We need the central housing of a right-angle gearbox. All positions are from the point where its two shaft axes cross.

- Left, right and front: flanged units of 108 mm diameter seat on faces at 55 mm. Their 74 mm spigots reach in to 36 mm at the sides and 40 mm at the front, with an O-ring at 47 mm. Each is held by four M5 screws on an 84 mm circle, at 45 degrees, that reach up to 13.5 mm into the body.
- Customers bolt the gearbox down by M8 screws on an 88 mm square, 55 mm below the axes. They may use any other face instead.
- A 71.2 mm gear goes in from the side.
- Oil stands 10.5 mm below the axes; filling, level check and draining are by M10 x 1 fittings at the back.

The loads are small: 8 N m of drive reaction and a 7 kg motor overhanging the front. 300 a year.

Three equal seats and mounting on any face lead to a cube of 110 mm. At 300 a year it is milled from an aluminium 6061-T6 block: no pattern to pay for, and all bores come from the same datums.

Three 74 mm bores meet in the middle and let the 71.2 mm gear pass. The top, bottom and back stay closed, at least 18 mm thick. Each bore has a 0.7 mm lead-in at 30 degrees, so the O-rings are not cut.

Every face has four M8 threads, 26 mm deep. Three of them cross in each corner, 11 mm below the surface, and lose about 8 mm of thread there. The depth still leaves 18 mm, over twice the screw's diameter. The M5 threads are 16 mm deep.

In the back face the M10 x 1 ports lie 30 mm above the axis, 6 mm below and 33 mm below. The middle one sets the oil level by the lower edge of its 9 mm hole, 10.5 mm below the axis. The lowest meets the bottom of the bore, so the oil drains out.

Whichever face is bolted on, the gearbox must stay this way up: turned over, the filler with its breather would lie under the oil. A plate on the back needs an opening for the three fittings.

CAD program (build123d, mm):

```python
"""Gearbox body."""

import math
from build123d import *

LEAD_IN = 0.7
PORT_THREAD = 10
CUBE, CUBE_PITCH, CUBE_THREAD, CUBE_DEEP = 110, 88, 8, 26  # M8 in each corner
OIL_PORTS, OIL_TAP = (30, -6, -33), 12  # heights of the filler with its breather, the level plug and the drain in the back face
BOX_BORE = 74
BOX_CIRCLE = 84
BOX_TAP = 16


def circle_of(d, count, start=0):
    return [(d / 2 * math.cos(a), d / 2 * math.sin(a)) for a in (math.radians(start + 360 * k / count) for k in range(count))]


def square_of(pitch):
    return [(x * pitch / 2, y * pitch / 2) for x, y in ((1, 1), (-1, 1), (-1, -1), (1, -1))]


CUBE_FACES = [Plane(Vector(way) * CUBE / 2, z_dir=way) for way in ((1, 0, 0), (-1, 0, 0), (0, -1, 0), (0, 1, 0), (0, 0, 1), (0, 0, -1))]
BACK_FACE = Plane((0, CUBE / 2, 0), x_dir=(-1, 0, 0), z_dir=(0, 1, 0))
BOX_SCREWS = circle_of(BOX_CIRCLE, 4, 45)

with BuildPart() as body:
    Box(CUBE, CUBE, CUBE)
    with Locations(*CUBE_FACES[:3]):
        CounterSinkHole(BOX_BORE / 2, BOX_BORE / 2 + LEAD_IN, CUBE / 2, 60)
        with Locations(*BOX_SCREWS):
            Hole(2.5, BOX_TAP)
    with Locations(*CUBE_FACES):
        with Locations(*square_of(CUBE_PITCH)):
            Hole(CUBE_THREAD / 2, CUBE_DEEP)
    with Locations(BACK_FACE):
        with Locations(*[(0, z) for z in OIL_PORTS]):
            CounterBoreHole(PORT_THREAD / 2 - 0.5, PORT_THREAD / 2, OIL_TAP, CUBE / 2)

result = body.part
```
